Each of a drone's two retracting legs needs a straight member between its hinged socket and its skid. The hinge axis and the skid's axis are 400 mm apart. The socket takes a 22 mm round end from 8 to 44 mm from the hinge; the skid's fitting takes the same from 14 to 42 mm from the skid. Both ends are bonded, and a 3 mm spring pin crosses each, 22 mm from the hinge and 28 mm from the skid, the two parallel. A spring's collar clamps round the member 97 mm from the hinge. In a 2 g landing the leg stands 64° below level, and the ground pushes up on the skid with 108 N. A servo lifts the leg on every flight, so weight counts. Needed: 6,000 a year, for outdoor use.

Landing bends this member more than it presses on it. Of the 108 N, 47 N acts across the leg, and at the socket's mouth, 356 mm from the skid, that makes 17 N m.

A thin tube suits bending and weighs little. Rolled phenolic tube of 22 mm with a 1 mm wall has a section modulus of 331 mm³, so the stress is about 51 MPa. That is high enough to call for a drop test, but the tube weighs only some 34 g; aluminium of the same size would weigh about twice as much.

The length follows from the seats: 400 - 8 - 14 = 378 mm, sawn square. Two 3 mm cross holes, 14 and 364 mm from the upper end, are drilled in one jig, so that they stay parallel and set the skid level. The upper hole lies 22 mm inside the socket, where the socket has already taken over much of the bending.

The part in CadQuery (millimetres):

```python
"""Leg tube. z = 0 is its upper end, 8 mm from the hinge's axis, and z runs toward the skid."""

import cadquery as cq

TUBE_WALL = 1
LEG_L = 400
LEG_D = 22
SOCKET_FLOOR = 8
CROSS_PIN_D, SOCKET_PIN_X, TEE_PIN_X = 3, 22, 28  # spring pins clock the bonded leg and skid
TEE_FLOOR = 14

LEG_TUBE_L = LEG_L - SOCKET_FLOOR - TEE_FLOOR
LEG_HOLES = [(0, along - SOCKET_FLOOR) for along in (SOCKET_PIN_X, LEG_L - TEE_PIN_X)]

tube = cq.Workplane("XY").circle(LEG_D / 2).circle(LEG_D / 2 - TUBE_WALL).extrude(LEG_TUBE_L)

# For the spring pins, along y through the tube
cross_holes = (
    cq.Workplane("XZ")
    .pushPoints(LEG_HOLES)
    .circle(CROSS_PIN_D / 2)
    .extrude(LEG_D / 2 + 1, both=True)
)

result = tube.cut(cross_holes)
```
